The body of a three-shot toy dart launcher; 200,000 a year. It guides three sprung plungers and joins the muzzle in front to a cap behind.

Datum: the launcher's axis, at the rear faces of the catches; lengths run backward.
- Barrels: 8 mm off the axis, at 90°, 210° and 330°. Darts have a 3.4 mm shaft and are pushed in from the front; a loaded tail lies at 28.8 mm. Plungers are 6.3 mm across and 6 mm long, and run 15 mm forward from that tail.
- Muzzle: 30.8 mm inside, with three screws of 2.2 mm, 11.4 mm off the axis at 30°, 150° and 270°. Its bosses end at 0.2 mm. Three sprung catches slide radially in it, in guides that are open to the rear; the block must keep them in.
- Cap: two feet at 34.8 mm, with screws at 30° and 150°. It takes 4.9 N from each of three springs.
- A small switch in the cap, at 270°, has its front face at 36.2 mm and must not slide forward.
- A cam on the axis sweeps 2.8 mm radius in front, growing to 3.1 mm at the rear.

A plunger may be fired empty: 0.04 J.

Three barrels in one ABS moulding stay parallel and need no assembly.

Each barrel is 9.9 mm outside at its root, which leaves 0.25 mm to the cam. The 6.55 mm bore gives the plunger 0.25 mm of play and opens slightly to the rear for draft. It ends at a shoulder round a 3.8 mm hole, 13.8 mm behind the datum. That stops the plunger after its 15 mm and takes the blow of an empty shot. In front of the hole a cone leads the dart's tail in.

A 1.7 mm disc, 30.5 mm across, joins the barrels and fits the muzzle. Its front face keeps the catches in, with 0.2 mm of play. Three posts carry screws from the front. Two also take the cap's from behind; the third runs on to 36 mm and blocks the switch.

The springs push with 15 N on the axis, but the cap's two posts both lie to one side of it, so the cap would tilt. A 1 mm web ties each of these posts to the barrel beside it.

The part in build123d (millimetres):

```python
"""Barrel block. z runs backward along the launcher's axis; the brief's datum lies at z = -90.8."""

import math
from build123d import *

WALL = 1.6
TOP = "XYZ"
PLAY = 0.2
PIN_DRAFT = 0.55
VESTIGE = 0.6  # room for what is left of a gate
PILOT = 2.08
SMALL_PILOT = 1.76
SMALL_BOSS = 4.6
BARREL_R, BARRELS, GAPS = 8, (90, 210, 330), (30, 150, 270)
MUZZLE_D = 34
MUZZLE_Z = -95.5
GUN_SCREW_R = 11.4
DART_D = 3.4
DART_TIP = -129
DART_L = 67  # longer than the diagonal of the small-parts cylinder of ISO 8124-1, 65.3
CATCH_T = 3
CAM_R = 1.5
CAM_LIFT = 1.3
STROKE = 15
PLUNGER_D = 6.3
BLOCK_END = -56
CAP_Z = -46
POST_WEB = 1  # at its top; it ties each of the cap's two posts to a barrel, so that the springs don't tilt the cap
INDEX_H = 8.6
CUT = Mode.SUBTRACT


def point(axes, a, b, c):
    """The point that has a, b and c on the three axes named."""
    return Vector(**dict(zip(axes, (a, b, c))))


def outline(points, axes, level, grow=0.0, r=0.0):
    """A closed outline at that level of the third axis, grown all round, with round corners (a third number: that corner's radius)."""
    flat = [Vector(p[0], p[1]) for p in points]
    way = math.copysign(1, sum(a.cross(b).Z for a, b in zip(flat, flat[1:] + flat[:1])))
    runs = [(b - a).normalized() for a, b in zip(flat, flat[1:] + flat[:1])]
    corners, at = [], lambda v: point(axes, v.X, v.Y, level)
    for k, p in enumerate(flat):
        a, b = runs[k - 1], runs[k]
        p = p + Vector(a.Y + b.Y, -a.X - b.X) * (way * grow / (1 + a.dot(b)))
        radius, turn = points[k][2] if len(points[k]) > 2 else r, math.acos(a.dot(b))
        if radius:
            radius = max(radius + grow * way * math.copysign(1, a.cross(b).Z), 0.2)
            back = radius * math.tan(turn / 2)
            corners.append([at(p - a * back), at(p + (b - a).normalized() * radius * (1 / math.cos(turn / 2) - 1)), at(p + b * back)])
        else:
            corners.append([at(p)])
    arcs = lambda c: [Edge.make_three_point_arc(*c)] if len(c) > 1 else []
    return Wire([e for c, d in zip(corners, corners[1:] + corners[:1]) for e in (*arcs(c), Edge.make_line(c[-1], d[0]))])


def side_face(a, b):
    """The face between two edges that lie one over the other: a plane, or part of a cone."""
    if a.geom_type == GeomType.LINE:
        return Face(Wire.make_polygon([a @ 0, a @ 1, b @ 1, b @ 0]))
    normal = (a @ 0 - a.arc_center).cross(a % 0).normalized()
    if (b.arc_center - a.arc_center).cross(normal).length > 1e-6:
        return Face.make_surface_from_curves(a, b)
    return Face.revolve(Edge.make_line(a @ 0, b @ 0), math.degrees(a.length / a.radius), Axis(a.arc_center, normal))


def between(first, second):
    """The solid between two outlines of as many edges."""
    return Solid(Shell([Face(first), *map(side_face, first.edges(), second.edges()), Face(second)])).fix()


def prism(points, axes, start, end, draft=1.0, r=0.0, grow=0.0):
    """An outline extruded along the third axis from start to end; it narrows by draft on the way."""
    if not draft:
        return Solid.extrude(Face(outline(points, axes, start, grow, r)), point(axes, 0, 0, end - start))
    less = abs(end - start) * math.tan(math.radians(draft))
    return between(outline(points, axes, start, grow, r), outline(points, axes, end, grow - less, r))


def rod(at, axes, start, end, d, draft=0.0, d_end=None):
    """A round pin along the third axis, d across at start."""
    plane = Plane(point(axes, *at, start), z_dir=point(axes, 0, 0, end - start))
    d_end = d_end or d - 2 * abs(end - start) * math.tan(math.radians(draft))
    return Solid.make_cone(d / 2, d_end / 2, abs(end - start), plane) if abs(d - d_end) > 1e-6 else Solid.make_cylinder(d / 2, abs(end - start), plane)


def turned(profile, at, axes, smooth=None):
    """A body of revolution about the third axis; profile: (radius, level). smooth: (first, last) of the points that lie on a curve."""
    points = [point(axes, at[0] + r, at[1], z) for r, z in profile]
    first, last = smooth or (0, 0)
    edges = [Edge.make_line(a, b) for k, (a, b) in enumerate(zip(points, points[1:] + points[:1])) if not first <= k < last]
    if smooth:
        edges.insert(first, Edge.make_spline(points[first:last + 1]))
    axis = Axis(point(axes, *at, 0), point(axes, 0, 0, 1))
    return Solid.revolve(Face(Wire(edges)), 360, axis).rotate(axis, 31)


def box(a0, a1, b0, b1):
    return [(a0, b0), (a1, b0), (a1, b1), (a0, b1)]


def polar(r, angle):
    return r * math.cos(math.radians(angle)), r * math.sin(math.radians(angle))


def slot(a, b, d):
    """The outline of a slot d wide, from centre a to centre b."""
    run = (Vector(*b) - Vector(*a)).normalized() * (d / 2)
    across = Vector(-run.Y, run.X)
    return [(v.X, v.Y, 0.49 * d) for v in (Vector(*a) - run - across, Vector(*b) + run - across, Vector(*b) + run + across, Vector(*a) - run + across)]


def pilot(at, axes, mouth, end, d=PILOT, draft=PIN_DRAFT):
    """A cored hole for a tapping screw or a pin, with its lead-in."""
    way = math.copysign(1, end - mouth)
    tip = d / 2 - abs(end - mouth) * math.tan(math.radians(draft))
    return turned([(0, mouth - way * 0.2), (d / 2 + 0.4, mouth - way * 0.2), (d / 2, mouth + way * 0.4), (tip, end), (0, end)], at, axes)


CATCH_Z = MUZZLE_Z + WALL + 0.1  # the catches' front faces
BLOCK_Z = CATCH_Z + CATCH_T + PLAY  # the barrel block's
TAIL_Z = DART_TIP + DART_L  # a loaded dart's tail
BORES, GUN_BOSSES = [polar(BARREL_R, a) for a in BARRELS], [polar(GUN_SCREW_R, a) for a in GAPS]

wall, stop, ends = BLOCK_Z + 1.7, TAIL_Z - STROKE, (BLOCK_END, BLOCK_END, CAP_Z - INDEX_H - PLAY)  # the third post keeps the index switch in its slot
with BuildPart() as block:
    add(rod((0, 0), TOP, BLOCK_Z, wall, MUZZLE_D - 2 * WALL - 0.3, 1) & prism(box(-20, MUZZLE_D / 2 - WALL - VESTIGE, -20, 20), TOP, BLOCK_Z, wall))  # with a flat for the gate
    add([rod(at, TOP, wall, BLOCK_END, PLUNGER_D + 3.6, PIN_DRAFT) for at in BORES])
    add([rod(at, TOP, wall, end, SMALL_BOSS + 0.5, PIN_DRAFT) for at, end in zip(GUN_BOSSES, ends)])
    add([prism(slot(post, bore, POST_WEB), TOP, BLOCK_END, wall, -PIN_DRAFT) for post, bore in zip(GUN_BOSSES[:2], reversed(BORES))])
    add([rod(at, TOP, stop, BLOCK_END + 1, PLUNGER_D + 0.25, -PIN_DRAFT) for at in BORES], mode=CUT)
    add([turned([(0, BLOCK_Z), (2.8, BLOCK_Z), (2.6, stop - 4), (DART_D / 2 + PLAY, stop - WALL), (DART_D / 2 + PLAY, stop), (0, stop)], at, TOP) for at in BORES], mode=CUT)  # leads the dart's tail to the plunger
    add(rod((0, 0), TOP, BLOCK_Z, wall, 2 * (CAM_R + CAM_LIFT) + 0.45), mode=CUT)
    add([pilot(at, TOP, mouth, mouth + depth, SMALL_PILOT) for at, end in zip(GUN_BOSSES, ends) for mouth, depth in ((BLOCK_Z, 16.5), (end, -16.5))], mode=CUT)

result = block.part
```
